A granite table rests on three screws, each ending in a hardened 12 mm ball. Please design the seat that goes between ball and stone. Each machine has three, so 900 a year.

Measured from the table's underside, the pockets in the granite are 14 mm deep with flat floors. One is 24.2 mm round, one is a slot 24.2 x 27 mm, and one is 27 mm round. The first seat stays put; the other two must slide by up to 1.5 mm as the aluminium base grows. The same seat has to serve in all three. With a heavy part on a corner, one seat carries up to 4,200 N. The ball must centre itself and leave no dent. Coolant mist is about.

At 4,200 N the ball's contact decides the material. A drilled 118-degree cone centres the 12 mm ball on a circle 6.2 mm across. That gives about 250 N per millimetre of contact and a pressure near 1,200 MPa, which would dent soft stainless. So the seat is turned from 420 and hardened to 50 HRC, and it resists the mist.

It is 24 mm across, which leaves 0.1 mm all round for adhesive in the tight pocket and lets it slide in the other two. At 14 mm long it fills the pocket's depth. The socket is 12.5 mm wide with 4 mm of straight wall before the cone, and leaves about 6 mm of solid metal above its point. On the granite the load spreads over a 23 mm face, about 10 MPa. Chamfers of 0.5 mm help it into the stone.

CAD program (build123d, mm):

```python
"""Table seat."""

from collections import namedtuple
from functools import cache
from math import radians, tan
from build123d import *

Z = Vector(0, 0, 1)
PITCH = {2: 0.4, 3: 0.5, 4: 0.7, 5: 0.8, 6: 1, 8: 1.25, 10: 1.5, 12: 1.75}
POINT = 59  # half the angle of a drill's point
Drilling = namedtuple("Drilling", "at along d depth kind through pitch drilled")


def hole(at, along, d, depth, kind="drill", through=False, pitch=None, drilled=None):
    if kind == "tap":
        pitch = pitch or PITCH[d]
        drilled = drilled or depth + 3 * pitch
    elif kind == "ream":
        drilled = drilled or depth + 1
    return Drilling(Vector(at), Vector(along).normalized(), d, depth, kind, through, pitch, drilled or depth)


def slope(angle):
    return tan(radians(angle))


LEVEL_BALL = 12
SOCKET_D, SOCKET_DEPTH = LEVEL_BALL + 0.5, 4
SEAT_D = 24
SEAT_L = 14
SEAT_SECTION = [(SEAT_D / 2 - 0.5, 0), (SEAT_D / 2, 0.5), (SEAT_D / 2, SEAT_L - 0.5), (SEAT_D / 2 - 0.5, SEAT_L)]
SEAT_SOCKET = [hole((0, 0, 0), Z, SOCKET_D, SOCKET_DEPTH)]


def section(points):
    """Half the section of a turned piece through (r, z), or (r, z, radius) after a convex arc."""
    with BuildSketch(Plane.XZ) as sketch:
        with BuildLine():
            corners = [(0, points[0][1])] * (points[0][0] > 0) + list(points) + [(0, points[-1][1])] * (points[-1][0] > 0)
            for a, b in zip(corners, corners[1:] + corners[:1]):
                RadiusArc(a[:2], b[:2], -b[2]) if len(b) > 2 else Line(a[:2], b[:2])
        make_face()
    return sketch.sketch


@cache
def hole_shape(d, depth, kind, through, pitch, drilled):
    r = d / 2
    if kind == "sink":
        points = [(0, -r), (r, 0), (r, 1)]
    elif through or kind in ("flat", "bore"):
        points = [(r, -depth - 1.5 * through), (r, 1)]
    else:
        core = r - {"tap": (pitch or 0) / 2, "ream": 0.04}.get(kind, 0)
        points = [(0, -drilled - core / slope(POINT)), (core, -drilled), *[(core, -depth), (r, -depth)] * (core < r), (r, 1)]
    return Solid.revolve(section(points).face(), 360, Axis.Z)


def drill(holes):
    if holes:
        add([Plane(h.at, z_dir=-h.along) * hole_shape(*h[2:]) for h in holes], mode=Mode.SUBTRACT)


def turned(points, holes=()):
    with BuildPart() as piece:
        revolve(section(points), Axis.Z)
        drill(holes)
    return piece.part


@cache
def make_table_seat():
    return turned(SEAT_SECTION, SEAT_SOCKET)


result = make_table_seat()
```
